The right fin of our drone leans inward and has to turn into the horizontal stabiliser. You're designing that bend. Measure from the right boom's axis: inboard, up, and y forward.

- Fin end: centre 30.7 inboard and 174.1 up, leaning 10 degrees inward, leading edge at y = -914, swept back 25 degrees. Shell 1 mm thick.
- Stabiliser end: 65.2 inboard, 203 up, level, leading edge at y = -925. Skins 0.8 mm thick.
- Both have a 170 mm chord and are hollow, 22 to 24 mm thick. The fixed part stops 55.7 mm ahead of the fin's trailing edge and 50.5 mm ahead of the stabiliser's, to clear rudder and elevator. The last 3 mm of the stabiliser's fixed part are a plywood web between its skins, which runs right to its end.
- The stabiliser's spar ends in a tongue 15 mm high and 4 mm thick at y = -961, which fills the last 22 mm before the stabiliser's end.
- A 2.9 mm tapping screw comes up through the lower skin at y = -975, 11 mm in from that end.

Tail load: 30 N up or down. 150 a year.

Two hollow sections meet at 80 degrees, with sweep on one side only. That shape changes all the way round, so I print it in PA12 powder and need no tool.

- The bend has a 35 mm radius and blends one section into the other. Its wall is 1.4 mm, thicker than the shells it joins, because the load turns here.
- Hollow tenons with 1 mm walls reach 14 mm into the fin and 22 mm into the stabiliser, with 0.1 mm for glue. The bonded joints then lie in the straight parts.
- A socket of 15.2 x 4.2 mm takes the spar's tongue over its full 22 mm, so the 30 N comes in through the spar and not through thin skins.
- An end rib closes the stabiliser's tenon; it has a 10 mm hole behind the socket.
- An 8 mm post with a 2.3 mm hole takes the screw, which holds the joint as well as the glue.

The part in FreeCAD (millimetres):

```python
"""Right tail corner."""

import math
import FreeCAD as App
import Part
from FreeCAD import Vector

GLUE = 0.1  # bond line
TAIL_FOIL = ((0.05, 0.30, 0.1225),) * 2
CURVED = 0.6  # share of the chord ahead of the straight part
EDGE = 1.2  # half the trailing edge's thickness
PLY = 4
THIN_PLY = 3
FLAP = 50
HINGE_GAP = 0.5
BOOM_X, BOOM_Z = 430, 292
TAIL_CHORD = 170
FIN_LE = -832
FIN_SWEEP = 25
FIN_LEAN = 10
STAB_Z, STAB_LE, CORNER_R = 495, -925, 35
FIN_TOP = (STAB_Z - BOOM_Z - CORNER_R * (1 - math.sin(math.radians(FIN_LEAN)))) / math.cos(math.radians(FIN_LEAN))
STAB_HALF = BOOM_X - FIN_TOP * math.sin(math.radians(FIN_LEAN)) - CORNER_R * math.cos(math.radians(FIN_LEAN))
STAB = ((0, STAB_LE, TAIL_CHORD), (STAB_HALF, STAB_LE, TAIL_CHORD))
FIN = ((0, FIN_LE, TAIL_CHORD), (100, FIN_LE - 100 * math.tan(math.radians(FIN_SWEEP)), TAIL_CHORD))
FIN_FOIL = ((*TAIL_FOIL[0][:2], TAIL_FOIL[0][2] * math.cos(math.radians(FIN_SWEEP))),) * 2
TAIL_SKIN, SHELL = 0.8, 1.0
STAB_SPAR_Y = STAB_LE - 36
STAB_PLUG = 22
STAB_SCREW_Y = STAB_LE - 50
STAB_TONGUE = 15
STAB_LEAD_Y = STAB_LE - 71
FIN_PLUG = 14


def centred_box(length, width, height, centre):
    return Part.makeBox(length, width, height, centre - Vector(length, width, height) / 2)


def bezier(points, t):
    return [sum(math.comb(3, k) * t**k * (1 - t) ** (3 - k) * p[i] for k, p in enumerate(points)) for i in (0, 1)]


def on_bezier(points, axis, value):
    """The other coordinate of the point on a cubic that has that value on that axis."""
    low, high = (0, 1) if points[3][axis] > points[0][axis] else (1, 0)
    for _ in range(40):
        middle = (low + high) / 2
        low, high = (middle, high) if bezier(points, middle)[axis] < value else (low, middle)
    return bezier(points, low)[1 - axis]


def steps(start, end, count):
    return [start + (end - start) * k / count for k in range(count + 1)]


def wire_of(*runs):
    """A wire along runs of points: two make a line, four a cubic."""
    edges = []
    for run in runs:
        if len(run) == 2:
            curve = Part.LineSegment(*run)
        else:
            curve = Part.BezierCurve()
            curve.setPoles(list(run))
        edges.append(curve.toShape())
    return Part.Wire(edges)


def lofted(wires, ruled=False):
    return Part.makeLoft(wires, True, ruled, False, 8)


def station(plan, x):
    (x0, le0, chord0), (x1, le1, chord1) = plan
    share = (x - x0) / (x1 - x0)
    return le0 + (le1 - le0) * share, chord0 + (chord1 - chord0) * share


def flank(le, chord, form, inset=0, short=0):
    """Points (y, height) of one flank: a cubic from the nose, then the end of its straight part, cut short ahead of the trailing edge."""
    nose, crest, slope = form
    line = lambda ahead: (le - chord + ahead, EDGE + slope * ahead - inset * math.hypot(1, slope))
    return [(le - inset, 0), (le - inset, nose * chord - 1.5 * inset), line((1 - crest) * chord), line((1 - CURVED) * chord), line(max(short, inset))]


def foil(x, le, chord, forms, inset=0, short=0):
    """The outline of an aerofoil in the plane (y, z) at x."""
    upper, lower = [[Vector(x, y, way * z) for y, z in flank(le, chord, form, inset, short)] for form, way in zip(forms, (1, -1))]
    return wire_of(upper[:4], upper[3:], (upper[4], lower[4]), lower[:2:-1], lower[3::-1])


def skin_z(plan, forms, x, y, half, inset=0):
    """The height of a panel's upper (1) or lower (-1) surface."""
    points = flank(*station(plan, x), forms[half < 0], inset)
    (y3, z3), (y4, z4) = points[3:]
    return half * (on_bezier(points[:4], 0, y) if y > y3 else z3 + (z4 - z3) * (y - y3) / (y4 - y3))


def panel(plan, forms, x0, x1, inset=0, short=0):
    return lofted([foil(x, *station(plan, x), forms, inset, short) for x in (x0, x1)], ruled=True)


def turned(angle):
    return App.Placement(Vector(0, 0, 0), App.Rotation(Vector(0, 1, 0), angle))


def moved(x, y, z):
    return App.Placement(Vector(x, y, z), App.Rotation())


FIN_FRAME = turned(FIN_LEAN - 90)  # the left fin on its boom: x up the span, z outward


def between(a, b, share):
    return tuple(between(u, v, share) if isinstance(u, tuple) else u + (v - u) * share for u, v in zip(a, b))


FIN_SHORT = (FLAP + HINGE_GAP) / math.cos(math.radians(FIN_SWEEP))


def fin_body(s0, s1, inset=0):
    """The fixed part of the left fin, in the boom's frame."""
    body = panel(FIN, FIN_FOIL, s0, s1, inset=inset, short=FIN_SHORT + inset * 1.1)
    return body.transformed(FIN_FRAME.toMatrix())


def make_left_tail_corner():
    """Turns the fin into the stabiliser, with a tenon in each; the stabiliser's has an end rib and a socket for its spar. In the boom's frame."""
    start = (*station(FIN, FIN_TOP), FIN_FOIL, FIN_SHORT)
    end = (STAB_LE, TAIL_CHORD, TAIL_FOIL, FLAP + HINGE_GAP)

    def corner(inset):
        sections = []
        for share in steps(0, 1, 5):
            le, chord, forms, short = between(start, end, share * (2 - share))
            place = FIN_FRAME * moved(FIN_TOP, 0, -CORNER_R) * turned(share * (90 - FIN_LEAN)) * moved(0, 0, CORNER_R)
            sections.append(foil(0, le, chord, forms, inset, short + inset * 1.1).transformed(place.toMatrix()))
        return lofted(sections)

    def tenon(inset, x0, x1):
        body = panel(STAB, TAIL_FOIL, x0 - STAB_HALF, x1 - STAB_HALF, inset=TAIL_SKIN + GLUE + inset, short=FLAP + HINGE_GAP + THIN_PLY + GLUE + inset)
        return body.translated(Vector(BOOM_X, 0, STAB_Z - BOOM_Z))

    screw_x, screw_z = BOOM_X - STAB_HALF + STAB_PLUG / 2, STAB_Z - BOOM_Z
    depth = skin_z(STAB, TAIL_FOIL, 0, STAB_SCREW_Y, 1, TAIL_SKIN + GLUE + SHELL / 2)
    spar = Vector(screw_x, STAB_SPAR_Y, screw_z)

    piece = corner(0).cut(corner(SHELL + 0.4))
    piece = piece.fuse(fin_body(FIN_TOP - FIN_PLUG, FIN_TOP + 1.5, SHELL + GLUE))
    piece = piece.cut(fin_body(FIN_TOP - FIN_PLUG - 1, FIN_TOP + 2, 2 * SHELL + GLUE))
    piece = piece.fuse(tenon(0, -1.5, STAB_PLUG))
    hollow = tenon(SHELL, -2, STAB_PLUG - SHELL).cut(centred_box(STAB_PLUG + 3, PLY + 3, 2 * STAB_TONGUE, spar))
    piece = piece.cut(hollow)
    piece = piece.cut(centred_box(STAB_PLUG + 3, PLY + 2 * GLUE, STAB_TONGUE + 2 * GLUE, spar))
    piece = piece.cut(Part.makeCylinder(10 / 2, STAB_PLUG, Vector(screw_x, STAB_LEAD_Y, screw_z), Vector(1, 0, 0)))
    piece = piece.fuse(Part.makeCylinder(8 / 2, 2 * depth, Vector(screw_x, STAB_SCREW_Y, screw_z - depth)))
    piece = piece.cut(Part.makeCylinder(2.3 / 2, 15 + 4, Vector(screw_x, STAB_SCREW_Y, screw_z - 15)))
    return piece.removeSplitter()


part = make_left_tail_corner()

result = part.mirror(Vector(0, 0, 0), Vector(1, 0, 0))
Part.show(result)
```
